This is the output of a steering servo, turning 90° each way under 0.39 N m, with 26 N sideways at its top and 100 N down when the horn is fitted. From the underside, z=0: a 5×8×2 mm bearing at z=0 to 2 has its inner ring on a fixed post; a 6×10×2.5 mm bearing at z=9 to 11.5 has its outer ring in the housing; the horn needs a 24-tooth, 5.76 mm spline from z=11.8 to 16.6 and an M2.5 screw. An 11-tooth pinion (module 0.6, 22.5°, shift −0.07, tip 7.56 mm) drives it at 21:11 from 9.3 mm away, z=1.25 to 5.1, with an 11.66 mm wheel above it to z=8.65. From below comes a sensor shaft, 2.5 mm with springy flats 1.58 mm apart, up to z=6.1; housing ribs from 5.35 mm radius, above z=5.1, start 115° each side of centre, which points away from the pinion, and must stop it at 95°. Yearly need: 100,000.

One moulding in PA6-GF30 joins wheel, shaft and spline, so no joint has to carry the torque. At the spline's root, 5.16 mm around a 2.5 mm thread, 390 N mm gives about 15 MPa in shear.

The wheel's 21 teeth stand 4.75 mm high. The lower bearing presses into six crush ribs inside the wheel, which saves height. The upper one slides on a 5.99 mm journal, so fitting it puts no force through its balls.

A 40° lug stands on the wheel, half of it each side of centre, and so meets the ribs at 95°. They touch over 0.9 × 2.85 mm. At stall that is 67 / 2.57 = 26 MPa.

The sensor's flats spring into a 1.5 mm slot, which takes up all play. The slot ends at z = 7, clear of the shaft's tip. The screw hole is cored 7 mm deep and tapped for 5.5 mm, leaving 2.6 mm solid between the two.

The model, in build123d:

```python
"""Output gear. Wheel, stop lug, bearing seats and spline in one moulding; its origin is under the wheel."""

import math
from collections import namedtuple
from build123d import *

DRAFT = 0.5
INNER_R = 0.4
DECK_Z = 14.4
LEAD_IN = 0.3
PLAY, RELIEF = 0.05, 0.1  # round spigots and pilots, and where faces must not rub
FLOAT = 0.15  # end play of gears and board, so that the case screws never clamp them
CRUSH, CRUSH_D, CRUSH_TIP, CRUSH_TAPER = 0.05, 0.6, 0.4, 20  # ribs that a pressed part flattens by 0.05 a side
Teeth = namedtuple("Teeth", "module count shift tip_d foot_d turn")
PRESSURE_ANGLE, BACKLASH = 22.5, 0.03  # least backlash of a pair, in mm
WHEEL_4 = Teeth(0.6, 21, -0.38, 12.8, 11.6, 0)
FACE_1, FACE_2, FACE_3, FACE_4 = 0.7, 1.25, 3.55, 3.5
LEVEL_GAP, GEAR_GAP = FLOAT + 0.2, 0.2  # between two levels, and between a gear and the tub
WHEEL_1_Z = DECK_Z + GEAR_GAP
WHEEL_2_Z = WHEEL_1_Z + FACE_1 + LEVEL_GAP
PINION_3_Z = WHEEL_2_Z + FACE_2 + LEVEL_GAP
WHEEL_4_TOP_Z = PINION_3_Z + FACE_4
WHEEL_3_Z = WHEEL_4_TOP_Z + LEVEL_GAP
TRAIN_TOP_Z = WHEEL_3_Z + FACE_3
SPLINE_D, SPLINE_ROOT_D, SPLINE_TEETH = 5.76, 5.16, 24  # Hitec standard spline, 24 teeth
SPLINE_Z, SPLINE_TOP_Z = 27.8, 32.6
SPLINE_LAND = 0.2  # at tip and root, in pitches
SPLINE_CHAMFER = 0.35
HORN_SCREW_D, HORN_PITCH, HORN_THREAD, HORN_HOLE_DEPTH = 2.5, 0.45, 5.5, 7  # M2.5 horn screw
Bearing = namedtuple("Bearing", "bore outside width ring balls")
UPPER, LOWER = Bearing(6, 10, 2.5, 0.5, 12), Bearing(5, 8, 2, 0.4, 13)
UPPER_Z, LOWER_Z = TRAIN_TOP_Z + LEVEL_GAP, 16
SHOULDER = 0.25  # what a shoulder covers of a bearing's ring
BEARING_RIBS = 6
SEAT_FIT = 0.02
JOURNAL_PLAY, OUTPUT_FLOAT = 0.01, 0.1  # the inner rings slide on, so that nothing is pressed through the balls
LUG_ANGLE, LUG_R, LUG_H = 40, 6.25, 3.2
SOCKET_TOP_Z, SOCKET_W, SOCKET_LEAD_IN = 23, 2.9, 0.6
POT_FLATS = 1.5


def polar(r, degrees):
    return r * math.cos(math.radians(degrees)), r * math.sin(math.radians(degrees))


def level(z):
    return Plane.XY.offset(z)


def lean(height):
    """What the draft takes from a width over that height."""
    return 2 * height * math.tan(math.radians(DRAFT))


def rod(d, z0, z1, at=((0, 0),), mode=Mode.ADD, taper=0):
    """Round bosses or holes in the part that is being built, from z0 to z1."""
    with BuildSketch(level(z0), mode=Mode.PRIVATE) as outline:
        with Locations(*at):
            Circle(d / 2)
    extrude(outline.sketch, amount=z1 - z0, taper=taper, mode=mode)


def mouth(d, z, way, size=LEAD_IN, at=((0, 0),)):
    """A lead-in chamfer on holes that start at z and run up (1) or down (-1)."""
    with Locations(*[(x, y, z + way * size / 2) for x, y in at]):
        Cone(d / 2 + size * (way > 0), d / 2 + size * (way < 0), size, mode=Mode.SUBTRACT)


def crush_ribs(z0, z1, at):
    """Round ribs from z0 to z1, where they taper to take the part that is pressed on."""
    tip = z1 - math.copysign(CRUSH_TIP, z1 - z0)
    rod(CRUSH_D, z0, tip, at)
    rod(CRUSH_D, tip, z1, at, taper=CRUSH_TAPER)


def ring_of(r):
    return [polar(r, k * 360 / BEARING_RIBS) for k in range(BEARING_RIBS)]


def bearing_seat(bearing, z, x=0):
    """A ribbed seat that opens downward at z; its shoulder clears the inner ring."""
    top, at = z + bearing.width, [(x, 0)]
    rod(bearing.outside - SEAT_FIT, z, top, at, Mode.SUBTRACT)
    mouth(bearing.outside - SEAT_FIT, z, 1, at=at)
    rod(bearing.outside - 4 * bearing.ring, z, top + RELIEF, at, Mode.SUBTRACT)
    crush_ribs(top, z + LEAD_IN, [(x + dx, dy) for dx, dy in ring_of((bearing.outside + CRUSH_D) / 2 - CRUSH)])


def circles(builder, d):
    return builder.edges().filter_by(GeomType.CIRCLE).filter_by(lambda edge: math.isclose(2 * edge.radius, d))


def sector(r0, r1, start, end):
    with BuildSketch(mode=Mode.PRIVATE) as outline:
        with BuildLine():
            ThreePointArc(polar(r1, start), polar(r1, (start + end) / 2), polar(r1, end))
            Line(polar(r1, end), polar(r0, end))
            ThreePointArc(polar(r0, end), polar(r0, (start + end) / 2), polar(r0, start))
            Line(polar(r0, start), polar(r1, start))
        make_face()
    return outline.sketch


def toothed(teeth, z):
    """The outline of a spur gear at height z. Inside the base circle the flanks are radial; one arc joins each to the next."""
    module, count, shift, tip_d, foot_d, turn = teeth
    angle, pitch = math.radians(PRESSURE_ANGLE), 360 / count
    base_r, foot_r, tip_r = module * count / 2 * math.cos(angle), foot_d / 2, tip_d / 2

    def roll(r):
        return math.acos(min(base_r / r, 1))

    def half_tooth(r):
        at_pitch = (math.pi / 2 + 2 * shift * math.tan(angle) - BACKLASH / 2 / module) / count
        return math.degrees(at_pitch + math.tan(angle) - angle - math.tan(roll(r)) + roll(r))

    half_gap = math.radians(pitch / 2 - half_tooth(foot_r))
    root_r = foot_r * (math.cos(roll(foot_r)) - math.sin(half_gap)) / math.cos(half_gap + roll(foot_r))
    radii = [foot_r + (tip_r - foot_r) * (k / 7) ** 1.5 for k in range(8)]
    rising = [polar(r, -half_tooth(r)) for r in radii]
    falling = [polar(r, half_tooth(r)) for r in reversed(radii)]
    with BuildSketch(level(z), mode=Mode.PRIVATE) as outline:
        with BuildLine(mode=Mode.PRIVATE) as tooth:
            Spline(*rising)
            ThreePointArc(rising[-1], (tip_r, 0), falling[0])
            Spline(*falling)
            ThreePointArc(falling[-1], polar(root_r, pitch / 2), polar(foot_r, pitch - half_tooth(foot_r)))
        make_face([edge.rotate(Axis.Z, (k + turn) * pitch) for k in range(count) for edge in tooth.edges()])
    return outline.sketch


def flatted(d, flats, z):
    """A round with two flats, at height z."""
    with BuildSketch(level(z), mode=Mode.PRIVATE) as outline:
        Circle(d / 2)
        Rectangle(flats, 2 * d, mode=Mode.INTERSECT)
    return outline.sketch


tapped = True

wheel, seat, spline, top, socket = (z - LOWER_Z for z in (WHEEL_4_TOP_Z, UPPER_Z - OUTPUT_FLOAT, SPLINE_Z, SPLINE_TOP_Z, SOCKET_TOP_Z))
pitch = 360 / SPLINE_TEETH
with BuildPart() as gear:
    # Wheel, stop lug and the upper bearing's journal
    extrude(toothed(WHEEL_4, 0), amount=wheel)
    hub_d = UPPER.bore + 2 * SHOULDER + lean(seat - wheel)
    rod(hub_d, wheel, seat, taper=DRAFT)
    fillet(circles(gear, hub_d), INNER_R / 2)
    extrude(Pos(0, 0, wheel) * sector(UPPER.bore / 2, LUG_R, -LUG_ANGLE / 2, LUG_ANGLE / 2), amount=LUG_H, dir=(0, 0, 1))
    rod(UPPER.bore - JOURNAL_PLAY, seat, spline)
    chamfer(gear.edges().group_by(Axis.Z)[-1], RELIEF)

    # Spline with its chamfered end
    with BuildPart():
        with BuildSketch(level(spline)):
            steps = ((SPLINE_D, -SPLINE_LAND / 2), (SPLINE_D, SPLINE_LAND / 2), (SPLINE_ROOT_D, 0.5 - SPLINE_LAND / 2), (SPLINE_ROOT_D, 0.5 + SPLINE_LAND / 2))
            Polygon(*[polar(d / 2, (k + part) * pitch) for k in range(SPLINE_TEETH) for d, part in steps], align=None)
        extrude(amount=top - spline)
        with BuildSketch(Plane.XZ):
            edge = SPLINE_D / 2 - SPLINE_CHAMFER
            Polygon((edge, top), (SPLINE_D, top + edge - SPLINE_D), (SPLINE_D, top), align=None)
        revolve(axis=Axis.Z, mode=Mode.SUBTRACT)

    # Lower bearing's seat, and the slot in which the potentiometer's shaft slides
    bearing_seat(LOWER, 0)
    extrude(flatted(SOCKET_W, POT_FLATS, 0), amount=socket, mode=Mode.SUBTRACT)
    mouth(POT_FLATS + PLAY, LOWER.width + RELIEF, 1, SOCKET_LEAD_IN)

    # Horn screw's hole: cored, then tapped
    rod(HORN_SCREW_D - HORN_PITCH, top - HORN_HOLE_DEPTH, top, mode=Mode.SUBTRACT)
    if tapped:
        rod(HORN_SCREW_D, top - HORN_THREAD, top, mode=Mode.SUBTRACT)

result = gear.part
```
